At least 3 litres of fruit mash in a cloth bag go into this basket, where a 176 mm round plate presses them with 3 kN, at worst 4.5 kN, almost down to the floor. It stands loose in a pot of 191 mm bore and 128.2 mm inside depth, in which a juice outlet pokes 4.2 mm inward from the wall, and the raised plate leaves 220 mm above the pot's floor. Juice must get out through wall and floor and run to the outlet; the pot is slid out forward with the basket in it, the basket is lifted out and rinsed after each use, and 10,000 a year are wanted.

I draw the basket from 0.6 mm stainless steel 304. A bore of 180 mm gives the plate 2 mm a side, and the 181.2 mm outside passes the outlet's tip with 0.7 mm when centred. At 132 mm high it holds 3.34 L.

The plate presses with 3,000 N / 24,300 mm² = 0.12 MPa. If the mash pushed outward as hard, the wall would see 0.12 x 90 / 0.6 = 18 MPa, so thin sheet is enough.

The wall has five rows of forty 3 mm holes, closer together toward the floor, where pressing ends. Another 54 holes drain the floor. They would be blocked if it lay flat on the pot, so 37 embossed feet hold it 1.8 mm up. Each carries 81 N at 3 kN.

The floor radius is 5 mm, and the plate's edge lands on it 1 mm above the floor. The rim is curled to hide the cut edge, and it stays above the pot's rim for lifting.

CAD program (CadQuery, mm):

```python
"""Basket. z = 0 is the underside of its floor, 1.8 mm above the pot's floor, on which the feet stand."""

from math import cos, pi, radians, sin, tan
import cadquery as cq

BASKET_D, BASKET_H, BASKET_RIM_R = 180, 132, 2.2
BASKET_FLOOR_R = 5
BASKET_WALL = 0.6
CURL = 310  # degrees; the cut edge of the rim is tucked in against the wall
HOLE_D, HOLES_ROUND = 3, 40
ROW_HEIGHTS = 99, 66, 40, 22, 9  # closer toward the floor, where the pressing ends
FOOT_D, FOOT_H, FOOT_SLOPE = 5, 1.8, 30
FLOOR_RINGS, RING_PITCH, RING_STEP = 3, 25, 6  # each ring has so many feet more than the one inside it


def polar(radius, angle, centre=(0, 0)):
    """The point at an angle in degrees on a circle."""
    a = radians(angle)
    return (centre[0] + radius * cos(a), centre[1] + radius * sin(a))


def ring(radius, count):
    """Points evenly spaced round a circle."""
    return [polar(radius, 360 * i / count) for i in range(count)]


FEET = [(0, 0), *(at for k in range(1, FLOOR_RINGS + 1) for at in ring(k * RING_PITCH, k * RING_STEP))]
FLOOR_HOLES = [at for k in range(FLOOR_RINGS) for at in ring((k + 0.5) * RING_PITCH, (2 * k + 1) * RING_STEP)]


def vessel(bore, height, wall, floor_r, rim_r):
    """A drawn cup whose rim is curled outward and under."""
    r, roll = bore / 2, rim_r + wall
    centre = (r + roll, height - roll)
    middle, end = 180 - CURL / 2, 180 - CURL
    return (
        cq.Workplane("XZ")
        .moveTo(0, 0)
        .lineTo(r - floor_r, 0)
        .tangentArcPoint((r + wall, floor_r + wall), relative=False)
        .lineTo(r + wall, centre[1])
        .threePointArc(polar(rim_r, middle, centre), polar(rim_r, end, centre))
        .lineTo(*polar(roll, end, centre))
        .threePointArc(polar(roll, middle, centre), (r, centre[1]))
        .lineTo(r, wall + floor_r)
        .tangentArcPoint((r - floor_r, wall), relative=False)
        .lineTo(0, wall)
        .close()
        .revolve(360, (0, 0, 0), (0, 1, 0))
    )


def basket_shell():
    """The basket before it is pierced."""
    cup = vessel(BASKET_D, BASKET_H, BASKET_WALL, BASKET_FLOOR_R, BASKET_RIM_R)
    root = FOOT_D / 2 + FOOT_H / tan(radians(FOOT_SLOPE))
    foot = cq.Solid.makeCone(FOOT_D / 2, root, FOOT_H, cq.Vector(0, 0, -FOOT_H), cq.Vector(0, 0, 1))
    feet = cq.Workplane("XY").pushPoints(FEET).eachpoint(lambda at: foot.moved(at), True)
    return cup.union(feet).cut(feet.translate((0, 0, BASKET_WALL)))


basket = basket_shell()

punch = cq.Solid.makeCylinder(
    HOLE_D / 2, 4 * BASKET_WALL, cq.Vector(-2 * BASKET_WALL, 0, 0), cq.Vector(1, 0, 0)
)
for z in ROW_HEIGHTS:
    basket = basket.cut(
        cq.Workplane("XY", origin=(0, 0, z))
        .polarArray(BASKET_D / 2, 0, 360, HOLES_ROUND)
        .eachpoint(lambda at: punch.moved(at), True)
    )

basket = basket.cut(
    cq.Workplane("XY", origin=(0, 0, -BASKET_WALL))
    .pushPoints(FLOOR_HOLES)
    .circle(HOLE_D / 2)
    .extrude(3 * BASKET_WALL)
)

result = basket
```
